Each mounting ear of a hobby servo is held to a 2 mm sheet bracket by two M3 x 8 screws, 10 mm apart. The ear is 2.5 mm thick. Please design what the screws go into on the far side.

Take the midpoint between the two screws as datum. The servo's case rises 4 mm to one side of the screws' line, so no spanner gets in there; the screws are driven from the other side. Behind the joint there is 5 mm of free depth. Along the screws' line there is room for 5 mm beyond each screw.

The servo pulls lines that pry an ear off with up to about 90 N when it stalls, and the load comes and goes with every grip. The screws will be locked with an adhesive. The hand is worn next to sweating skin. There are ten ears in a product, so 100 ears a year.

Two loose nuts would each need holding where no spanner fits. One strip with both threads cannot turn, because each screw stops it from following the other.

The stack of ear and bracket is 4.5 mm, so an 8 mm screw has 3.5 mm left. A 3 mm strip uses nearly all of it and gives six turns of M3 thread. Prying loads each screw with only 45 N, so the thread has ample strength.

The strip is 6.5 mm wide, which leaves 0.75 mm to the servo's case, and 16.5 mm long, 3.25 mm beyond each screw. Its corners are rounded to 2 mm. Stainless 304 suits the sweat and keeps its thread through repeated servicing. The blank is laser-cut flat, then drilled and tapped; there is no bend.

The model, in FreeCAD:

```python
"""Nut strip. Takes both screws of a servo's ear, so that no spanner is needed beside the case."""

import FreeCAD as App
import Part
from FreeCAD import Vector

EDGE_R = 2
SERVO_HOLES = (48.5, 10)
NUT_STRIP_W, NUT_STRIP_L, NUT_STRIP_T, FLANGE_THREAD = 6.5, 16.5, 3, 3

strip = Part.makeBox(NUT_STRIP_W, NUT_STRIP_L, NUT_STRIP_T, Vector(-NUT_STRIP_W / 2, -NUT_STRIP_L / 2, 0))
corners = [
    e for e in strip.Edges
    if abs(e.Vertexes[0].Z - e.Vertexes[-1].Z) > NUT_STRIP_T / 2
]
strip = strip.makeFillet(EDGE_R, corners)

for y in (-SERVO_HOLES[1] / 2, SERVO_HOLES[1] / 2):
    strip = strip.cut(Part.makeCylinder(FLANGE_THREAD / 2, NUT_STRIP_T + 2, Vector(0, y, -1)))

result = strip
Part.show(result)
```
